Please design the catch that holds a drone's folding arm at either end of its swing.

Origin on the hinge axis, u outwards along the open arm, v across. The arm's root is a disc of radius 5.7 with two notches down to radius 4.3. At each end of the swing one of them stands at 108° from u. The body offers a 3.2 mm peg at (-18.5, 3.0) and a rib at u -12.5, 1 mm thick, whose face at v 6.2 can be leaned on. A second rib at u -18.5, with its face at v 6.3, keeps a tail from lifting off the peg. Height between floor and lid is 4.0. Two of the four hinges are mirrored.

The motor twists the arm with up to 0.013 N m; leaving the open position should take at least 0.05 N m, yet be easy by hand. The arm may stay parked for months, at up to 40 °C. No adjustment in assembly. 200,000 a year.

Months in one position mean that a plastic spring must rest almost unloaded. The leaf is bent only 0.3 mm in a notch. At an estimated 13 N/mm that is 4 N, and 4 x 10.7 / 4.6 = 9 MPa at the root. The most is beside the hook, where the leaf is 1 mm thick: 4 x 2.3 / 0.63 = 15 MPa. Even if half the bend sets in months at 40 °C, the hook loses only 0.15 mm of the 1.3 by which the arm's rim lifts it. Only while the arm swings does the leaf bend by that 1.3 mm: 17 N, and 17 x 2.3 / 0.63 = 62 MPa beside the hook, or 2.3 % strain at 2,700 MPa. The sideways push on leaving the open notch brings it to about 3 %. Acetal snap hooks in frequent use are allowed 2 to 4 %, so it stands that, and it slides well on the arm.

The leaf tapers from 2.7 mm at the rib to 1 mm at the hook, which spreads the bending. The hook stands about 1 mm proud, with steep faces and a 0.4 mm tip radius. I expect 0.07 to 0.15 N m to leave the open notch, depending on how far peg and rib give; this needs a test.

A round seat in the tail bears on the peg, so the spring drops in without a screw. It is 3.8 mm high and the same above and below, with a lead-in on both edges: turned over, it fits the mirrored hinges.

CAD program (build123d, mm):

```python
"""Detent spring. A tapered leaf with a hook, and a round seat in its tail that bears on a peg; turned over, it fits the other hand."""

import math
from build123d import *

RIB = 1.0
DETENT_ANGLE, DETENT_PRELOAD = 108, 0.3
HOOK_FACES, HOOK_H, HOOK_R, HOOK_LEAD_IN = (123, 66), 1.4, 0.4, 0.5
DETENT_T, DETENT_TIP_T, DETENT_H, DETENT_BACK = 2.7, 1, 3.8, 6.2
PEG_U, PEG_D, PEG_SEAT, PEG_PLAY, DETENT_TAIL, FULCRUM_U = -18.5, 3.2, 1.1, 0.1, 2.8, -12.5
DETENT_PEG = (PEG_U, DETENT_BACK - DETENT_T + PEG_SEAT - PEG_D / 2)
NOTCH_R = 4.3


def polar(r, angle):
    return r * math.cos(math.radians(angle)), r * math.sin(math.radians(angle))


def across_x(profile, x0, x1):
    """A side profile of (y, z) points, extruded along x."""
    return Solid.extrude(Face(Wire.make_polygon([(x0, y, z) for y, z in profile])), (x1 - x0, 0, 0))


def hook_point():
    """The corner of the spring's hook, before the arm presses it back."""
    u, v = polar(NOTCH_R, DETENT_ANGLE)
    return u, v - DETENT_PRELOAD


u, v = hook_point()
front, heel, knee, tail = v + HOOK_H, DETENT_BACK - DETENT_T, FULCRUM_U + RIB / 2, PEG_U - DETENT_TAIL
steep, end = (u + HOOK_H / math.tan(math.radians(angle)) for angle in HOOK_FACES)
with BuildPart() as spring:
    with BuildSketch() as leaf:
        Polygon((tail, heel), (knee, heel), (steep - HOOK_H, front), (steep, front), (u, v), (end, front), (end, front + DETENT_TIP_T), (knee, DETENT_BACK), (tail, DETENT_BACK), align=None)
        fillet(leaf.vertices().sort_by_distance((u, v))[0], HOOK_R)
        with Locations((PEG_U, DETENT_PEG[1] - PEG_PLAY / 2)):
            Circle((PEG_D + PEG_PLAY) / 2, mode=Mode.SUBTRACT)
    extrude(amount=DETENT_H / 2, both=True)
    for side in (1, -1):  # the hook's lead-in rides down over the arm's top edge
        z = side * DETENT_H / 2
        add(across_x([(v, z - side * 2.5 * HOOK_LEAD_IN), (v + 2 * HOOK_LEAD_IN, z), (v, z)], steep - 1, end + 1), mode=Mode.SUBTRACT)

result = spring.part
```
